A robot's gripper has two fingers, each a pair of these plates lying face to face in the 8 mm between its pivot collars; with the gripper closed, measured forward from the wrist's face and sideways from the centre line, the M3 pivot screws pass at (61.0, 14.5) and (81.5, 5.0) mm. The fingers move parallel to each other, must meet at their ends about 110 mm from the wrist to pick small things off a floor, and press there with up to 18 N per finger. It is dry indoor work handled by students, with 8,000 plates a year.

Each plate takes half of the 8 mm, so it is 4 mm thick. The plate is flat and has no handed features, so the same part turned over serves the opposite finger, and one laser program covers all four.

Only the last 8 mm or so touches the work. That face stands 0.1 mm off the centre line from 102 mm onward, and behind it the edge steps back to 2.2 mm. The tips therefore meet first and can take hold of thin things.

A third 3.2 mm hole at (107, 5) takes a screw that clamps the pair together at the tip, where they would otherwise spread.

The tip load bends the pair at the front pivot with 18 × 25.5 = 460 N mm, about 4 MPa. Aluminium 5052 is ample and keeps weight off the end of the arm. Tumbling takes the burr off for students' hands, and black anodising follows.

The model, in CadQuery:

```python
"""Finger. As it lies in the shut gripper, on the +y side."""

from math import cos, radians, sin
import cadquery as cq

FINGER_T = 4
GEAR_X = 30
GEAR_MODULE = 1.5
GEAR_TEETH = 20
GEAR_Y = GEAR_MODULE * GEAR_TEETH / 2
GUIDE_PIVOT = (50.5, 5.5)
CRANK = 31
CRANK_SHUT = -1
PIVOT_HOLE = 3.2
FINGER_TIP = (107, 5)


def polar(r, angle, about=(0, 0)):
    return about[0] + r * cos(radians(angle)), about[1] + r * sin(radians(angle))


def outline(*corners):
    """A plate through corners (x, y) or (x, y, radius)."""
    plate = cq.Workplane("XY").polyline([c[:2] for c in corners]).close().extrude(FINGER_T)
    for x, y, radius in (c for c in corners if len(c) == 3):
        plate = plate.edges(cq.selectors.NearestToPointSelector((x, y, FINGER_T / 2))).fillet(radius)
    return plate


def circles(places, d):
    return cq.Workplane("XY").pushPoints(places).circle(d / 2).extrude(FINGER_T)


CRANK_PIN = polar(CRANK, CRANK_SHUT, (GEAR_X, GEAR_Y))
GUIDE_PIN = polar(CRANK, CRANK_SHUT, GUIDE_PIVOT)

root_r, jaw, tip = 5.2, 0.1, FINGER_TIP[0] + 4.8
finger = (
    outline(polar(root_r, 66, CRANK_PIN), (83, 10.2, 8), (tip, 9.8, 4.5), (tip, jaw, 2), (102, jaw), (99, 2.2, 2), (88, 2.2, 2), (85, 0.8, 2), (79, 0.8, 4), polar(root_r, 246, CRANK_PIN))
    .union(circles([CRANK_PIN], 2 * root_r))
    .cut(circles([CRANK_PIN, GUIDE_PIN, FINGER_TIP], PIVOT_HOLE))
)

result = finger
```
